- Input gear of a 10:1 planetary reducer. It turns with a stepper motor at up to 600 rpm and drives three planets.
- Datum: the planets' front faces; the motor is behind.
- Planets: 48 teeth, module 0.7, 20°, profile shift -0.4, 10 mm wide, centres 21 mm from the axis. The ratio asks for 12 teeth here. Play 0.03 mm a mesh, half of it from this gear.
- Hub: steel, 17 mm across, its front face 11 mm behind the datum, with a 7 mm bore 7.5 mm deep. Behind that bore is the motor's 14 mm shaft.
- Load: 3.5 Nm, so 3.5 / 0.0042 / 3 = 278 N at each planet, reversing. A slip spoils the work.
- Lithium grease, enclosed.
- 500 a year.

Twelve teeth of module 0.7 have a root circle of only 7.2 mm, so the gear can't be bored for a 14 mm shaft. I give it a solid shank instead, pressed into the hub.

The shank is 7.03 mm across and 7.3 mm long. It is thinner than the tooth roots, so the hob runs out freely over it. The tolerances leave a grip of 0.015 to 0.03 mm. Even the least presses with about 180 MPa, and at a friction of 0.15 it holds some 15 Nm against 3.5. In torsion the shank sees 16 x 3,500 / (π x 7.03³) = 51 MPa.

At 20°, twelve teeth are undercut unless they are shifted by at least (17 - 12) / 17 = 0.29. I take +0.4, which cancels the planets' -0.4 and keeps the 21 mm centre distance. The tips are cut down to 10.2 mm. That leaves lands 0.36 mm wide, where full height would leave 0.24 mm, thin for a hardened edge.

16MnCr5, hobbed and case-hardened, gives hard flanks on a tough core. The shank is ground last.

CAD program (build123d, mm):

```python
"""Sun gear. z runs toward the motor, whose mounting face is at BLOCK_L; the datum, the planets' front faces, is at GEAR_Z, not at 0."""

from math import acos, cos, degrees, pi, radians, sin, tan
from build123d import *

BLOCK_L = 65
MOTOR_SHAFT_L = 32
PRESSURE_ANGLE = radians(20)
MODULE = 0.7
SUN = 12
SHIFT = 0.4
BACKLASH = 0.015
GEAR_Z = 14
SUN_TIP, SUN_SHANK, SUN_GRIP = 10.2, 7, 0.03  # topped, for a land of half a module
SUN_HUB_Z = 25


def polar(r, angle):
    return r * cos(radians(angle)), r * sin(radians(angle))


def steps(z, *rows, bore=False, c=0.5, sharp=None):
    """Half outline (r, z) of a stepped shaft or bore from z on; rows are (diameter, end). Outer corners are chamfered by c, but for one diameter."""
    way, points = (-1 if bore else 1), []
    for k, (d, end) in enumerate(rows):
        before, after = (rows[j][0] if 0 <= j < len(rows) else d - 9 * way for j in (k - 1, k + 1))
        points += [(d / 2 - way * c, z), (d / 2, z + c)] if way * (d - before) > 2 * c and d != sharp else [(d / 2, z)]
        points += [(d / 2, end - c), (d / 2 - way * c, end)] if way * (d - after) > 2 * c and d != sharp else [(d / 2, end)]
        z = end
    return points


def section(outside, inside=None):
    """The face to revolve about z, between an outside and a bore."""
    inside = inside or [(0, z) for r, z in (outside[0], outside[-1]) if r]
    with BuildSketch(Plane.XZ) as half:
        Polygon(*outside, *inside[::-1], align=None)
    return half.sketch


def face_at(z):
    return Plane.XY.offset(z)


def flank(module, teeth, shift, thinner, low, high, angle=PRESSURE_ANGLE):
    """Points (radius, half the tooth's angle) up an involute flank."""
    base = module * teeth / 2 * cos(angle)
    at_base = (pi / 2 + 2 * shift * tan(angle) - thinner / module) / teeth + tan(angle) - angle
    radii = [max(low, base) + (high - max(low, base)) * (k / 4) ** 1.5 for k in range(5)]
    return [(r, degrees(at_base - tan(acos(base / r)) + acos(base / r))) for r in radii]


def between_flanks(points, low, root=0):
    """The face between a flank (radius, angle) and its mirror image, down to the radius low, where root rounds its corners."""
    side = [polar(*p) for p in points]
    x, y = polar(low, points[0][1])
    with BuildSketch() as face:
        with BuildLine():
            Spline(*side)
            Spline(*[(u, -v) for u, v in side])
            ThreePointArc(side[-1], (points[-1][0], 0), (side[-1][0], -side[-1][1]))
            Polyline(*([side[0], (x, y), (x, -y)] if low < points[0][0] else [side[0]]), (side[0][0], -side[0][1]))
        make_face()
        if root:
            fillet(face.vertices().sort_by(Axis.X)[:2], root)
    return face.sketch


def tooth_gap(module, teeth, shift, thinner, dedendum=1.25, angle=PRESSURE_ANGLE, root=0):
    low, high = (module * (teeth / 2 + shift + k) for k in (-dedendum, 1.15))
    return between_flanks([(r, 180 / teeth - a) for r, a in flank(module, teeth, shift, thinner, low, high, angle)], low, root)


SUN_FLOOR = BLOCK_L - MOTOR_SHAFT_L - 0.5
SUN_OUTSIDE = steps(GEAR_Z, (SUN_TIP, SUN_HUB_Z), (SUN_SHANK + SUN_GRIP, SUN_FLOOR - 0.2), c=0.3)

with BuildPart() as sun:
    revolve(section(SUN_OUTSIDE), Axis.Z)
    with BuildSketch(face_at(GEAR_Z)), PolarLocations(0, SUN, 180 / SUN):
        add(tooth_gap(MODULE, SUN, SHIFT, BACKLASH))
    extrude(amount=SUN_HUB_Z - GEAR_Z, mode=Mode.SUBTRACT)

result = sun.part
```
